In the gearbox that lifts a toy robot, this gear takes the motion from the motor's worm and passes it on. Measure x along its pin from the worm's axis.

- Pin: 2 mm steel, fixed in the case.
- Worm: acetal, one start, module 0.6, pitch diameter 7.2, lead angle 4.8 degrees, 15.6 mm away; reduction 40 to 1.
- Driven wheel: acetal, 44 teeth, module 0.6, 20 degrees, shift -0.25, 16.5 mm away, x = 3.65 to 7.6; reduction 4 to 1.
- On that wheel's shaft a flange of radius 8 starts at x = 2.0; below it the shaft's radius is 3.1, and from x = -2.2 down it carries teeth of radius 5.0.
- On the other side a large gear overlaps from x = -2.3 down.
- Case faces for end play at x = -1.8 (a pad that reaches 6.2 mm from the pin's axis) and 9.8.
- Torque 75 N mm at most, about 230 rpm, greased.
- 50,000 a year.

Forty teeth and eleven teeth follow from the two reductions. Both are moulded as one piece, in plain nylon, because the worm and the driven wheel are acetal and the two run well together.

The large teeth have to fit between the shaft's teeth at -2.2, which come just before the overlapping gear at -2.3, and the flange at 2.0. I make them 3.2 mm wide, from -1.6 to 1.6, which leaves 0.6 and 0.4 mm. They are straight, so the mould simply opens along the pin. The price is that they touch the worm's 4.8 degree thread near their middle only; the force there is small, 75 / 12 = 6 N.

The pinion sees more, 75 / 3.3 = 23 N, so its teeth are shifted by +0.25 for thicker roots. It runs on to x = 9.6, 0.2 mm from the case, and so sets the end play itself. The bore is 2.1 mm at its narrowest and opens to both ends. The gate is sunk in a small well, so its scar can't rub.

CAD program (FreeCAD, mm):

```python
"""Worm wheel. z here is the x along its pin, from the worm's axis."""

import math
import FreeCAD as App
import Part
from FreeCAD import Vector

PIN_DRAFT = 0.6  # bosses, ribs and bores
HIP = (87, 138)


def polar(radius, angle, about=(0, 0)):
    return about[0] + radius * math.cos(math.radians(angle)), about[1] + radius * math.sin(math.radians(angle))


def bearing(a, b):
    """The direction from a to b, in degrees."""
    return math.degrees(math.atan2(b[1] - a[1], b[0] - a[0]))


def crossing(a, reach_a, b, reach_b, side):
    """The point that lies reach_a from a and reach_b from b, left (1) or right (-1) of the line from a to b."""
    span = math.dist(a, b)
    return polar(reach_a, bearing(a, b) + side * math.degrees(math.acos((span**2 + reach_a**2 - reach_b**2) / (2 * span * reach_a))), a)


def lean(height, draft):
    return abs(height) * math.tan(math.radians(draft))


def peg(centre, d, start, end, draft=PIN_DRAFT):
    """A drafted pin or bore: d across at start, leaning in toward end."""
    r = d / 2 - lean(end - start, draft)
    return Part.makeCone(d / 2, r, abs(end - start), Vector(*centre, start), Vector(0, 0, end - start))


def teeth(count, module, start, end, turn=0, shift=0):
    """Involute teeth of 20 degrees with their backlash; one tooth points along turn."""
    pitch = module * count / 2
    base, tip, root = pitch * math.cos(math.radians(20)), pitch + module * (1 + shift), pitch - module * (1.25 - shift)
    involute = lambda r: math.tan(a := math.acos(min(base / r, 1))) - a
    half = lambda r: math.degrees((math.pi / 2 + 2 * shift * math.tan(math.radians(20)) - BACKLASH) / count + involute(pitch) - involute(r))
    low = max(base, root)
    flank = (low, (2 * low + tip) / 3, tip)
    middles = [turn + k * 360 / count for k in range(count)]
    edges, gaps = [], []
    for middle in middles:
        up, down = ([Vector(*polar(r, middle + s * half(r)), start) for r in flank] for s in (-1, 1))
        feet = [Vector(*polar(root, middle + s * half(low)), start) for s in (-1, 1)]
        if gaps:
            edges.append(Part.LineSegment(gaps[-1], feet[0]).toShape())
        if low > root:
            edges.append(Part.LineSegment(feet[0], up[0]).toShape())
        edges += [Part.Arc(*up).toShape(), Part.LineSegment(up[-1], down[-1]).toShape(), Part.Arc(*down[::-1]).toShape()]
        if low > root:
            edges.append(Part.LineSegment(down[0], feet[1]).toShape())
        gaps += feet
    edges.append(Part.LineSegment(gaps[-1], gaps[0]).toShape())
    outline = Part.Face(Part.Wire(edges))
    return outline.extrude(Vector(0, 0, end - start))


def gate_well(r, face, way=1):
    """Sinks the gate's scar under a face that looks up (1) or down (-1)."""
    return peg((r, 0), 2.6, face + way * 0.1, face - way * 0.45, draft=10)


def meshing(driver, driver_teeth, driver_turn, wheel, wheel_teeth):
    """The turn at which a wheel's gap meets its driver's tooth."""
    line = bearing(driver, wheel)
    return (line + 180 + (180 + (line - driver_turn) * driver_teeth) / wheel_teeth) % (360 / wheel_teeth)


BACKLASH = 0.14  # taken off each tooth, in modules
SHIFT = 0.25  # on pinions, and off their wheels
GEAR_PIN_D = 2
MOTOR_SLANT = 73  # the lift motor lies along the chest
WORM_MODULE, WORM_D, WORM_WHEEL = 0.6, 7.2, 40  # one start, lead angle 4.8 degrees: it holds the pose
WORM_WHEEL_GATE = 8.5  # on the wheel's flat side, outside the pad that it runs on
MID_TEETH = (11, 44)
OUT_MODULE = 0.8
OUT_TEETH = (10, 40)
WORM_UP = 11
WORM_OUT = 30.5


def geared(up, out):
    """A place in the lift gearbox."""
    return polar(out, MOTOR_SLANT + 90, polar(up, MOTOR_SLANT, HIP))


WORM_WHEEL_AT = geared(WORM_UP, WORM_OUT - (WORM_D + WORM_MODULE * WORM_WHEEL) / 2)
CLUTCH_AT = crossing(HIP, OUT_MODULE * sum(OUT_TEETH) / 2, WORM_WHEEL_AT, WORM_MODULE * sum(MID_TEETH) / 2, 1)
CLUTCH_TURN = meshing(HIP, OUT_TEETH[1], 0, CLUTCH_AT, OUT_TEETH[0])
WORM_WHEEL_TURN = meshing(CLUTCH_AT, MID_TEETH[1], CLUTCH_TURN, WORM_WHEEL_AT, MID_TEETH[0])

wheel = teeth(WORM_WHEEL, WORM_MODULE, -1.6, 1.6, MOTOR_SLANT + 90 - WORM_WHEEL_TURN)
wheel = wheel.fuse(teeth(MID_TEETH[0], WORM_MODULE, 1.6, 9.6, 0, SHIFT)).removeSplitter()
wheel = wheel.cut(peg((0, 0), GEAR_PIN_D + 0.1, 4, -2, draft=-PIN_DRAFT))
wheel = wheel.cut(peg((0, 0), GEAR_PIN_D + 0.1, 4, 10, draft=-PIN_DRAFT))
wheel = wheel.cut(gate_well(WORM_WHEEL_GATE, -1.6, -1))

result = wheel
Part.show(result)
```
